Between the shoulder and elbow of a 5 kg robot arm, this part carries up to 200 Nm, in bending or in torsion, and it should be as stiff as its mass allows, since any bend shows at the tool. It fits between the shoulders of two aluminium end flanges, 274.3 mm apart. Each flange has a 90 mm collar, which limits the outside, and a sleeve 79.5 mm across and 22 mm long that reaches inside, with a 4 mm radial hole 7 mm from the shoulder; both holes face the same side and set the two joints parallel. A bundle of wires 5.6 mm thick runs through it, and 3,000 are made a year.

Stiffness grows fast with diameter, so the outside goes to 86 mm, just inside the collars. A wall of 3.5 mm gives 773,000 mm⁴, and 100 Nm over the whole length bends the ends by only 0.5 mrad.

Drawn 6061-T6 tube comes in this section, but its 79 mm bore isn't true enough for a bonded lap. Both ends are therefore bored to 79.6 mm, 23 mm deep, which leaves 0.05 mm of glue round the sleeves and a 3.2 mm wall. There, 200 Nm of bending gives 12 MPa. Bending is also the worst case for the glue, with 200,000 / (π × 39.75² × 22) = 1.8 MPa, so no screws are needed.

A 4 mm hole, 7 mm from each end, takes a cross pin. Both are drilled on one side in line, so the pins hold the joints parallel while the glue sets. The tube is anodised.

CAD program (build123d, mm):

```python
"""Upper tube."""

import math
from build123d import *

UPPER_ARM = 425
UPPER_ARM_OFFSET = 135.85
LEAD_IN = 0.4
SPIGOT_L = 6.5
GEAR_RECESS = 1
GENERATOR_STOP = 2
STAR_GAP = 1
STAR_T = 2
FACING_T = 0.5
PRESSURE_T = 0.8
CLUTCH_H = 0.9
NUT_TRAVEL = 0.5
SHAFT_END, RING_FACE, BOARD_GAP, BOARD_T = 8, 10.5, 14, 1.6  # above the bearing plate
TUBE_BEARING_W = 4
GUIDE_WALL = 2.2
PEG_ANGLES = (90, 210, 330)
BRIDGES = ((-32, -19), (-18, -33), (27, -26))  # middles of a large board's three transistor pairs
LOWER_POST = 18
LONG_POST = 14
SHORT_POST = 8


def tan(angle):
    return math.tan(math.radians(angle))


def polar(r, angle, z=0):
    return r * math.cos(math.radians(angle)), r * math.sin(math.radians(angle)), z


class Module:
    """The sizes of one joint module. Its axis is z, with the output below and the cap above; its port looks along +x."""

    def __init__(self, **sizes):
        vars(self).update(sizes)
        self.r = self.d / 2
        self.coupling_angles = [side * self.coupling_step * k for side in (1, -1) for k in range(1, self.coupling_screws // 2 + 1)]
        self.rim_top = self.rim_t - self.out
        self.skirt = self.rim_top + self.washer_t + self.spanner_room
        self.gear_face = self.rim_top - GEAR_RECESS
        self.generator_top = self.gear_face + 2 * self.spline_t + 0.5
        self.gear_back = self.gear_face + self.gear_l
        self.groove_d = self.o_ring + 2 * self.o_cord + 0.5 - self.groove_w
        self.seal_floor = self.gear_back + self.seal_w + 0.5
        self.front_bearing = self.seal_floor + 1
        self.hub_top = self.front_bearing + self.bearing_w
        self.rib_top = self.gear_back + 3 * self.screw + 2.5
        self.stack_top = self.stack_at + self.stack_l
        self.rear_bearing = self.plate_at - self.plate_sunk
        self.plate_top = self.plate_at + self.plate_t + LOWER_POST - BOARD_GAP
        self.star_at = self.plate_top + STAR_GAP
        self.star_top = self.star_at + STAR_T
        self.pressure_at = self.star_top + FACING_T
        self.nut_at = self.pressure_at + PRESSURE_T + CLUTCH_H
        self.thread_at = self.nut_at - NUT_TRAVEL
        self.shaft_start, self.shaft_end = self.gear_face + GENERATOR_STOP, self.plate_top + SHAFT_END
        self.ring_face = self.plate_top + RING_FACE
        self.ring_seat, self.ring_hub, self.board_hole = self.tube_d - 0.6, self.tube_d + 4, self.tube_d + 2
        self.shaft_bearing = self.journal, self.bearing_d, self.bearing_w
        self.tube_bearing = self.tube_journal, self.tube_bearing_d, TUBE_BEARING_W
        self.pegs = [polar((self.tube_bearing_d + GUIDE_WALL) / 2, angle) for angle in PEG_ANGLES]
        self.board_at = self.plate_top + BOARD_GAP
        self.board_top = self.board_at + BOARD_T
        self.spigot_end = -self.out - SPIGOT_L
        self.top = self.seat + self.r * tan(self.slope)
        self.port_face = Location(Plane((self.port, 0, 0), x_dir=(0, 0, 1), z_dir=(1, 0, 0)))
        self.cap_seat = Pos(0, 0, self.seat) * Rot(0, -self.slope, 0)


LARGE = Module(
    name="Large", d=116, out=67.5, port=UPPER_ARM_OFFSET - 67.5, seat=37, slope=21, blend=34,
    crown=68.5, dome=4.5, lean=3.5, taper=2.5, corner_w=12, corner_h=(17, 2), post_r=49.5,
    posts={40: LONG_POST, 140: SHORT_POST, 220: SHORT_POST, 320: LONG_POST},
    slide_h=2.6, band_d=114,
    wall=3.2, web=4.2, sleeve_d=88, rib_w=8, port_rib_w=6.8,
    screw=4, coupling_d=100, coupling_screws=10, coupling_step=30, twist=12, pilot=90, rim_d=112, rim_t=3,
    hex_af=7, hex_h=2.8, washer_d=9, washer_t=0.8, coupling_l=12, spanner_room=4,
    gear_size=25, gear_d=110, gear_l=34, gear_pilot=85, outer_d=102, outer_screws=12, inner_d=77, inner_screws=16,
    outer_l=30, inner_l=20, outer_ring_l=22, race_d=88, spline_t=10, teeth_d=64, hat_t=3.3,
    o_ring=90, o_cord=2, groove_w=6, groove_h=1.55,
    journal=35, shaft_d=38, shaft_bore=29, bearing="6807", bearing_d=47, bearing_w=7, seal_d=42, seal_w=4, generator_bore=33,
    wave_t=0.4, preload=60, clutch_waves=4, clutch_t=0.5, clutch=145, facing_d=42, nut_d=43,
    stator_d=82, stator_bore=52, stack_at=-13.5, stack_l=26, coil_h=4.5,
    plate_at=19.5, plate_t=4, plate_sunk=1.5, plate_d=106, plate_hub=84, brake_r=33, pin_guide_d=13, star_d=48, star_arm=7, tie_r=37.5, studs=BRIDGES,
    tube_d=27, tube_bore=23, tube_bearing_name="6705", tube_journal=25, tube_bearing_d=32, bundle=5.6, finger_h=6,
    output_ring=38, motor_ring=49, board_d=107, notch_at=40, port_notch=28, leads_notch=16,
    rated=116, peak=150, motor="0.13 Nm/A, 1.5 Nm rated, 3.2 Nm peak", leads=(16, 11.5, 40),  # leads: gauge, amps, length
    port_tail=26, tube_tail=39,  # tails: from plug to tie
    grams=dict(flexspline=130, outer=445, inner=425, spline=170, generator=175, stator=750, rotor=180, bearing=14, tube_bearing=3.5, seal=5, motor_ring=27, output_ring=9))
UPPER_TUBE_D = 86
UPPER_TUBE_WALL = 3.5
FLANGE_T = 4
FLANGE_COLLAR_H = 3
SLEEVE_L = 22
LAP_CUT = 0.6
LAP_PIN, LAP_PIN_L, LAP_PIN_AT = 4, 6, 7  # a cross pin clocks each lap, so that the shoulder's and the elbow's axes are parallel
UPPER_TUBE_L = UPPER_ARM - 2 * (LARGE.port + FLANGE_T + FLANGE_COLLAR_H)
UPPER_TUBE_BORE = UPPER_TUBE_D - 2 * UPPER_TUBE_WALL


def corners(profile):
    """The (radius, z) points of a closed profile of (diameter, z) or (diameter, z, chamfer)."""
    points, result = [Vector(p[0] / 2, p[1]) for p in profile], []
    for k, point in enumerate(points):
        if len(profile[k]) > 2:
            result += [point + (other - point).normalized() * profile[k][2] for other in (points[k - 1], points[(k + 1) % len(points)])]
        else:
            result.append(point)
    return [(p.X, p.Y) for p in result]


def section(profile):
    """The half section of a turned piece."""
    with BuildSketch(Plane.XZ) as sketch:
        Polygon(*corners(profile), align=None)
    return sketch.sketch


def ring_profile(bore, d, z0, z1, chamfer=None):
    edge = (chamfer,) if chamfer else ()
    return [(bore, z0, *edge), (d, z0, *edge), (d, z1, *edge), (bore, z1, *edge)]


def turned(profile):
    with BuildPart() as piece:
        revolve(section(profile), Axis.Z)
    return piece.part


def lap_pin_place(d, z):
    """On the -x side of a tube, looking in from its outside."""
    return Pos(-d / 2, 0, z) * Rot(0, 90, 0)


def lap_pin_hole(d, z):
    return lap_pin_place(d, z) * turned(ring_profile(0, LAP_PIN, -1, 2 * LAP_PIN_L))


def arm_tube_profile(d, bore, length):
    lap, deep, c = bore + LAP_CUT, SLEEVE_L + 1, LEAD_IN
    return [(lap, 0, c), (d, 0, c), (d, length, c), (lap, length, c), (lap, length - deep), (bore, length - deep - 1), (bore, deep + 1), (lap, deep)]


d = UPPER_TUBE_D
bore = UPPER_TUBE_BORE
length = UPPER_TUBE_L

with BuildPart() as piece:
    revolve(section(arm_tube_profile(d, bore, length)), Axis.Z)
    add([lap_pin_hole(d, z) for z in (LAP_PIN_AT, length - LAP_PIN_AT)], mode=Mode.SUBTRACT)

result = piece.part
```
